- Job: fixed foot and column of a bench robot arm. Datum: bench face and column axis.
- Bench: four M8 bolts on a 124 mm square; two 6 mm dowels on a 175 mm circle, 13° round from two opposite bolts.
- Top: a ring with a 137 mm bore fits round the column from 127 to 138 mm up and rests on its end. It brings eight upright M4 screws and a 4 mm pin on a 129 mm circle, and four radial M3 screws at 134 mm.
- Inside: a drive, 90 mm across, hangs down to 30 mm, leads included; a 115 mm ring of lights lies at 108 mm and must show on four sides, at 112 mm, through plastic guides that are glued into the wall from inside and close it.
- Also: an M20 supply connector at the back, 68 mm up; an M4 earth screw; a 158 mm cover underneath.
- Load: up to 150 N m of tilt or twist in an emergency stop.
- Indoors, dust and splashes. 300 a year; no tool above €8,000.

The column must be hollow, with windows and inner bosses, and a die-casting tool would break the €8,000 limit. I make it an investment casting in A356, with a core whose prints form the four windows. The bench face, the top spigot and its end, the threads, the dowel and pin holes, and the seats of bolts and connector are machined.

The column is 127 mm across with a 3 mm wall, which leaves 15.5 mm round the drive. It flares towards the top ring. There the inside is opened to 130 mm between the screw bosses, to save mass.

The windows are 74 x 7 mm. The four posts left between them are the weak section, at least 15 mm wide and about 4.8 mm thick. Tilted over a diagonal, two posts 126 mm apart take 150,000 / 126 = 1,190 N each, or about 16 MPa.

Four ears carry the bench bolts outside the column, with the heads sunk onto seats 9 mm up.

The part in FreeCAD (millimetres):

```python
"""Pedestal."""

import FreeCAD as App
import Part
from FreeCAD import Vector
from math import sqrt

FOOT_R, EAR_R, EAR_SQUARE = 84.5, 98, 160
EAR_HEIGHT, FOOT_HEIGHT = 8, 29
BOLT_SQUARE, BOLT_SEAT = 124, 9
DOWEL_R = 87.5  # two locating holes under the ears
COLUMN_R, COLUMN_FOOT, COLUMN_FLARE, COLUMN_TOP, COLUMN_TOP_R = 63.5, 55, 92, 127, 69
BASE_WALL = 3
BASE_SPIGOT_D = 137
SCALLOP_R, SCALLOP_FOOT, SCALLOP_RAMP, SCREW_BOSS = 65, 118, 7, 10  # the column's top is cored out between its screws
COVER_R = 79
COVER_SEAT = 4
COVER_SCREW_R = 74
SLOT_HEIGHT, SLOT_LENGTH, SLOT_WIDTH = 112, 74, 7
INLET_HEIGHT, INLET_D, INLET_FACE = 68, 20, 62  # at the back
EARTH_AT = (0, 70, 12)
SKIRT_SCREW_AT, SKIRT_SCREW = 134, (3, 8)  # four in the top ring's skirt, between the windows: height; thread, length
RING_SCREWS, RING_GRIP, BASE_PIN = 129, 2.9, (4, 10, 6)  # a pin: diameter, length, depth of its seat
J1_HEIGHT = 144  # output face of the drive, above the bench
EASY = 0.16
CLOSE_BOND = 0.02
PITCH = {3: 0.5, 4: 0.7}
CLEAR = {8: 9}
DRILL_POINT = 0.182  # height of a 140 degree point, times the diameter
NOSE = 6  # the output stands this far before the front cap
BASE_SPIGOT_TOP = J1_HEIGHT - NOSE  # the top ring's web lies on it, and on the drive

X, Y, Z = Vector(1, 0, 0), Vector(0, 1, 0), Vector(0, 0, 1)


def ring(circle, number, z, start=0, down=False):
    """Places on a bolt circle."""
    return [App.Placement(Vector(), App.Rotation(Z, start + k * 360 / number))
            * App.Placement(Vector(circle / 2, 0, z), App.Rotation(X, 180 * down)) for k in range(number)]


def placed(shape, places):
    return [shape.transformed(place.toMatrix()) for place in places]


def line(*points):
    """Edges through points (x, z)."""
    return Part.makePolygon([Vector(x, 0, z) for x, z in points]).Edges


def arc(centre, start, end):
    middle = (start + end) * 0.5 - centre
    middle.normalize()
    return Part.Arc(start, centre + middle * start.distanceToPoint(centre), end).toShape()


def tangent_arc(start, end):
    """An arc between points (x, z) that is upright at its start."""
    start, end = Vector(start[0], 0, start[1]), Vector(end[0], 0, end[1])
    chord = end - start
    return arc(start + X * (chord.dot(chord) / (2 * chord.x)), start, end)


def revolved(edges):
    return Part.Face(Part.Wire(edges)).revolve(Vector(), Z, 360)


def turned(*corners):
    """A round piece, from corners (diameter, z) of half its section."""
    points = [(d / 2, z) for d, z in corners]
    return revolved(line(*points, points[0]))


def slot(separation, width, height):
    """A slot along x, from the distance of its ends' centres."""
    a, r = separation / 2, width / 2
    wire = Part.Wire([
        Part.LineSegment(Vector(-a, -r, 0), Vector(a, -r, 0)).toShape(),
        Part.Arc(Vector(a, -r, 0), Vector(a + r, 0, 0), Vector(a, r, 0)).toShape(),
        Part.LineSegment(Vector(a, r, 0), Vector(-a, r, 0)).toShape(),
        Part.Arc(Vector(-a, r, 0), Vector(-a - r, 0, 0), Vector(-a, -r, 0)).toShape()])
    return Part.Face(wire).extrude(Vector(0, 0, height))


def blind_hole(d, depth, drill, drill_depth):
    return turned((0, 0.5), (d, 0.5), (d, -depth), (drill, -depth), (drill, -drill_depth),
                  (0, -drill_depth - DRILL_POINT * drill))


def tapped(thread, engaged):
    pitch = PITCH[thread]
    depth = round(engaged + 1.6 * pitch, 1)
    return blind_hole(thread, depth, thread - pitch, depth + 2 * pitch)


def reamed(d, depth):
    return blind_hole(d, depth, round(d - 0.2, 1), depth + 0.7)


def pedestal_holes():
    flank = EAR_R + EAR_HEIGHT - BOLT_SQUARE / sqrt(2) + 7  # the highest point of a counterbore's rim
    bolt = turned((0, flank + 0.5), (14, flank + 0.5), (14, BOLT_SEAT), (CLEAR[8], BOLT_SEAT), (CLEAR[8], -1), (0, -1))
    skirt_depth = (BASE_SPIGOT_D - RING_SCREWS + SCREW_BOSS) / 2 + 0.1
    skirt_screw = Part.makeCylinder(SKIRT_SCREW[0] / 2, skirt_depth + 0.5, Vector(0.5, 0, 0), Vector(-1, 0, 0))
    return [*placed(bolt, ring(BOLT_SQUARE * sqrt(2), 4, 0, 45)),
            *placed(reamed(6, 6), ring(2 * DOWEL_R, 2, 0, 58, True)),
            *placed(tapped(3, 5), ring(2 * COVER_SCREW_R, 4, COVER_SEAT, 45, True)),
            *placed(tapped(4, 7.2), [App.Placement(Vector(*EARTH_AT), App.Rotation(X, 180))]),
            *placed(skirt_screw, ring(BASE_SPIGOT_D, 4, SKIRT_SCREW_AT, 45)),
            *placed(tapped(4, 10 - RING_GRIP), ring(RING_SCREWS, 8, BASE_SPIGOT_TOP, 22.5)),
            *placed(reamed(BASE_PIN[0] + CLOSE_BOND, BASE_PIN[2]), ring(RING_SCREWS, 1, BASE_SPIGOT_TOP))]


def foot_plan():
    """A round foot with four ears, their corners rounded by 14 and their roots by 40."""
    side = EAR_SQUARE / 2
    root = Vector(side + 40, sqrt((FOOT_R + 40) ** 2 - (side + 40) ** 2), 0)
    corner = Vector(side - 14, sqrt((EAR_R - 14) ** 2 - (side - 14) ** 2), 0)
    a = root * (FOOT_R / (FOOT_R + 40))
    b = Vector(side, root.y, 0)
    c = Vector(side, corner.y, 0)
    d = corner * (EAR_R / (EAR_R - 14))

    def across(p):
        return Vector(p.y, p.x, 0)

    quarter = [arc(Vector(), Vector(a.x, -a.y, 0), a),
               arc(root, a, b),
               Part.LineSegment(b, c).toShape(),
               arc(corner, c, d),
               arc(Vector(), d, across(d)),
               arc(across(corner), across(d), across(c)),
               Part.LineSegment(across(c), across(b)).toShape(),
               arc(across(root), across(b), across(a))]
    return Part.Face(Part.Wire([e.rotated(Vector(), Z, 90 * k) for k in range(4) for e in quarter]))


def pedestal_body():
    flank, top = EAR_R + EAR_HEIGHT, BASE_SPIGOT_TOP  # the foot's flank falls at 45 degrees
    knee, spigot = flank - FOOT_HEIGHT, (BASE_SPIGOT_D - EASY) / 2
    body = revolved([
        *line((0, 0), (flank, 0), (knee, FOOT_HEIGHT), (knee - 1, FOOT_HEIGHT)),
        tangent_arc((COLUMN_R, COLUMN_FOOT), (knee - 1, FOOT_HEIGHT)),
        *line((COLUMN_R, COLUMN_FOOT), (COLUMN_R, COLUMN_FLARE)),
        tangent_arc((COLUMN_R, COLUMN_FLARE), (COLUMN_TOP_R, COLUMN_TOP)),
        *line((COLUMN_TOP_R, COLUMN_TOP), (spigot, COLUMN_TOP), (spigot, top - 0.5), (spigot - 0.5, top), (0, top), (0, 0))])
    body = body.common(foot_plan().translated(Vector(0, 0, -1)).extrude(Vector(0, 0, top + 2)))
    on_flank = [e for e in body.Edges if e.BoundBox.ZMin > 1 and e.BoundBox.ZMax < FOOT_HEIGHT - 3]
    return body.makeFillet(3, on_flank)


def pedestal_room():
    inside = COLUMN_R - BASE_WALL
    room = revolved([
        *line((0, -12), (COVER_R + 1.5, -12), (COVER_R + 1.5, 21), (72.5, 29)),
        tangent_arc((inside, COLUMN_FOOT), (72.5, 29)),
        *line((inside, COLUMN_FOOT), (inside, SCALLOP_FOOT), (SCALLOP_R, SCALLOP_FOOT + SCALLOP_RAMP),
              (SCALLOP_R, BASE_SPIGOT_TOP + 12), (0, BASE_SPIGOT_TOP + 12), (0, -12))])
    # bosses for the top ring's screws and pin
    circle = RING_SCREWS + SCREW_BOSS
    room = room.cut(placed(slot(SCREW_BOSS, SCREW_BOSS, 40),
                           ring(circle, 8, SCALLOP_FOOT, 22.5) + ring(circle, 4, SCALLOP_FOOT, 45) + ring(circle, 1, SCALLOP_FOOT)))
    # bosses for the bottom cover
    room = room.cut(placed(slot(12, 9, 40), ring(2 * (COVER_SCREW_R + 6), 4, COVER_SEAT, 45)))
    # earth boss, kept free of paint
    earth = App.Placement(Vector(*EARTH_AT) + Vector(0, 6, 0), App.Rotation(Z, 90))
    room = room.cut(placed(slot(12, 10, 40), [earth]))
    # pad for the inlet
    room = room.cut(Part.makeCylinder(INLET_D / 2 + 4, 6, Vector(0, inside - 2.5, INLET_HEIGHT), Y))
    return room.cut(placed(Part.makeCylinder(9.5, 50), ring(BOLT_SQUARE * sqrt(2), 4, -12, 45)))


def windows():
    """The windows of the light."""
    window = slot(SLOT_LENGTH - SLOT_WIDTH, SLOT_WIDTH, COLUMN_TOP_R + 8)
    return placed(window, [App.Placement(Vector(0, 0, SLOT_HEIGHT), App.Rotation(Z, angle) * App.Rotation(X, 90))
                           for angle in (0, 90, 180, 270)])


def inlet_hole():
    return [Part.makeCylinder(INLET_D / 2, BASE_WALL + 3, Vector(0, COLUMN_R - BASE_WALL - 3, INLET_HEIGHT), Y),
            Part.makeCylinder((INLET_D + 5) / 2, 3, Vector(0, INLET_FACE, INLET_HEIGHT), Y)]


pedestal = pedestal_body().cut(pedestal_room())
for tool in windows() + pedestal_holes() + inlet_hole():
    pedestal = pedestal.cut(tool)

result = pedestal.removeSplitter()
Part.show(result)
```
